This cover closes the outer side of a mower's drive wheel, hiding the wheel screw and keeping clippings out of the spokes. It must go on by hand without screws and survive knocks, mud and sun. Depths count inward from the tyre's outer face. The rim's bore is 154.6 mm across at the web and opens slightly outward. Six catches, each about 12 wide and evenly spaced, narrow it to 153.4, and their undersides lie 8.6 deep. Twelve spoke ribs end 12 deep. The wheel screw's head, 10.5 across, reaches out to 5.3 deep. The face should lie about level with the tyre. Two go on each mower, 120,000 a year.

Catches at 8.6 mm and ribs at 12 mm suggest a skirt that is trapped between them. The skirt ends on the ribs, and a bead round it snaps in under the catches with 0.1 mm of play. The bead is 154.3 mm across, so it overlaps each catch by just under 0.5 mm. That is about 0.6% of the radius, an easy strain for a skirt 1.5 to 2 mm thick.

The cap is moulded in ASA for the sun. Its face lies 0.3 mm inside the tyre's, so the tyre takes most scrapes. Only a low centre boss stands 0.9 mm proud. Six pockets 3.2 mm deep break up the flat face, each backed by its own 2 mm wall to keep the thickness near that of the face. They begin about 15 mm from the centre, clear of the screw's head. Facets in the pockets, a sunk band at the edge and a patch of fine ribs are decoration. As drawn, though, the wall is 3.2 mm thick at the facets and the centre boss, which invites sink marks, and only 1.2 mm under the band, which weakens it against knocks. Before the mould is cut, the back needs hollows 1.2 mm deep behind the facets and the boss, and 0.8 mm more wall behind the band. The hollows must end 2 mm inside the outlines of facets and boss, or only 0.8 mm of wall is left round their edges.

The model, in FreeCAD:

```python
"""Wheel cap. z runs outward along the wheel's axis from the tyre's inner face; the tyre's outer face lies at z = 48."""

import math
import FreeCAD as App
import Part
from FreeCAD import Vector


def tan(degrees):
    return math.tan(math.radians(degrees))


def polar(r, degrees):
    return r * math.cos(math.radians(degrees)), r * math.sin(math.radians(degrees))


WHEEL_W = 48
CAP_R = 76.6
CATCH_Z = 39.4
SPOKES = 6
CAP_POCKET = [polar(15, 100), polar(52, 86), polar(69, 64), polar(69, 35), polar(42, 43), polar(39, 39)]
CAP_FACET = [polar(25, 60), polar(36, 82), polar(49, 81), polar(65, 41), polar(40, 47)]
CAP_NOTCH_R, CAP_NOTCH = 66, (242, 310)  # a sunk band at the cap's edge, from and to in degrees
CAP_HATCH, HATCH_RIBS = (62.5, 284), 6  # a patch of fine ribs in the pocket beside it: radius and degrees

ORIGIN, AXIS_Z = Vector(0, 0, 0), Vector(0, 0, 1)


def outline(corners, inset=0, z=0):
    """Points of an outline round corners (x, y), moved inward by inset."""
    points = [Vector(x, y, z) for x, y in corners]
    hand = math.copysign(1, sum(a.x * b.y - a.y * b.x for a, b in zip(points, points[1:] + points[:1])))
    moved = []
    for k, p in enumerate(points):
        u = (p - points[k - 1]).normalize()
        v = (points[(k + 1) % len(points)] - p).normalize()
        moved.append(p + Vector(-u.y - v.y, u.x + v.x, 0) * (hand * inset / (1 + u.dot(v))))
    return moved


def polygon_face(points):
    return Part.Face(Part.makePolygon(points + points[:1]))


def slab(corners, z0, z1, draft, inset=0):
    """An outline raised from z0 to z1; it narrows on the way by the draft."""
    lower = outline(corners, inset, z0)
    upper = outline(corners, inset + abs(z1 - z0) * tan(draft), z1)
    faces = [polygon_face(lower), polygon_face(upper)]
    for k in range(len(corners)):
        faces.append(polygon_face([lower[k - 1], lower[k], upper[k], upper[k - 1]]))
    solid = Part.makeSolid(Part.makeShell(faces))
    if solid.Volume < 0:
        solid.reverse()
    return solid


def turned(profile, degrees=360):
    """A profile (r, z) revolved about z."""
    return polygon_face([Vector(r, 0, z) for r, z in profile]).revolve(ORIGIN, AXIS_Z, degrees)


def around(shape):
    """Copies of a shape, one for each spoke."""
    return [shape.rotated(ORIGIN, AXIS_Z, k * 360 / SPOKES) for k in range(SPOKES)]


top, wall = WHEEL_W - 0.3, 2
cap = turned([(0, top), (CAP_R - 0.2, top), (CAP_R, CATCH_Z - 0.1), (CAP_R + 0.55, CATCH_Z - 0.1), (CAP_R + 0.57, CATCH_Z - 0.7), (CAP_R - 0.3, 36), (CAP_R - 1.8, 36), (CAP_R - 2.1, top - wall), (0, top - wall)])
cap = cap.fuse(around(slab(CAP_POCKET, top - 1, top - 3.2 - wall, 3, -1.6))).removeSplitter()
cap = cap.cut(around(slab(CAP_POCKET, top, top - 3.2, 20))).removeSplitter()
cap = cap.fuse(around(slab(CAP_FACET, top - 3.2, top - 2, 35))).removeSplitter()

notch = turned([(CAP_NOTCH_R, top), (CAP_NOTCH_R + 0.5, top - 0.8), (CAP_R, top - 0.8), (CAP_R, top)], CAP_NOTCH[1] - CAP_NOTCH[0])
cap = cap.cut(notch.rotated(ORIGIN, AXIS_Z, CAP_NOTCH[0])).removeSplitter()

rib = slab([(-3, 1), (3, -2), (3, -0.9), (-3, 2.1)], top - 3.3, top - 1.6, 5)
ribs = []
for k in range(HATCH_RIBS):
    place = Vector(CAP_HATCH[0], (k - (HATCH_RIBS - 1) / 2) * 2.4, 0)
    ribs.append(rib.translated(place).rotated(ORIGIN, AXIS_Z, CAP_HATCH[1]))
cap = cap.fuse(ribs).removeSplitter()

hub = turned([(0, top - 1), (10.5, top - 1), (10, top + 0.8), (5, top + 1.2), (0, top + 1.2)])
cap = cap.fuse(hub).removeSplitter()

result = cap
Part.show(result)
```
